This piece keeps a caliper's slider pulled against its beam. Put the datum on the beam's upper edge, y = 0, with x = 0 at the slider's middle.

The slider's rail lies 2 mm above that edge, and the channel is 5 mm wide. Two M3 set screws come down through the rail at x = -19 and +19. The first ends in a dog point, 2 mm in diameter and 1 mm long, which must stop the piece from travelling; the other is flat. At x = 0 a lock screw with a 3 mm flat tip presses straight down.

The slider is 69 mm long and its jaw takes 10 N at 140 mm, so the push on the beam must be at least 41 N. Keep it under 50 N, or the slide drags. Wear of 0.02 mm should alter it by no more than 5 %. It runs oiled, with some coolant about. 1,500 a year.

A push that barely changes with wear calls for a soft spring, so the gib is a bowed leaf: its middle bears on the beam and its ends on the screws. Phosphor bronze slides well on hardened steel and resists coolant. It is laser-cut from 1.2 mm strip, 44 x 4.6 mm, and rolled to a free radius of 160 mm.

Over the 38 mm span the free bow is 19² / 320 = 1.13 mm. The screws press it to 0.4 mm. At 64 N/mm that gives 46 N, and 0.02 mm of wear costs 1.3 N, or 3 %. Bending stress is (46 x 38 / 4) / (4.6 x 1.2² / 6) = about 400 MPa, which asks for spring-hard strip.

A 2.1 mm hole takes the dog point. It sits over a support, where the leaf hardly bends, so it does not weaken it.

The part in OpenSCAD (millimetres):

```openscad
// Slider gib.

$fn = 96;

GIB_L = 44;
GIB_W = 4.6;
GIB_T = 1.2;
GIB_SCREW_SPAN = 38;
GIB_SET = 0.4;  // travel left under each screw, a third of a turn after it touches the gib
GIB_R = pow(GIB_SCREW_SPAN / 2, 2) / (2 * GIB_SET);
GIB_ANGLE = GIB_L / GIB_R * 180 / PI;  // degrees
GIB_HOLE = 2.1;
ARC_STEPS = 48;

inner_r = GIB_R - GIB_T;

// Points from angle a0 to a1 on an arc centred at [0, GIB_R], with 0 at its lowest point
function arc(r, a0, a1) = [
    for (i = [0 : ARC_STEPS])
        let (a = a0 + (a1 - a0) * i / ARC_STEPS)
            [r * sin(a), GIB_R - r * cos(a)]
];

// Its middle bears on the beam; its fitted curve is drawn as one arc
module gib() {
    linear_extrude(height = GIB_W, center = true)
        polygon(concat(
            arc(GIB_R, -GIB_ANGLE / 2, GIB_ANGLE / 2),
            arc(inner_r, GIB_ANGLE / 2, -GIB_ANGLE / 2)
        ));
}

module screw_hole() {
    translate([-GIB_SCREW_SPAN / 2, 0, 0])
        rotate([90, 0, 0])
            cylinder(h = 6 * GIB_T, d = GIB_HOLE, center = true);
}

difference() {
    gib();
    screw_hole();
}
```
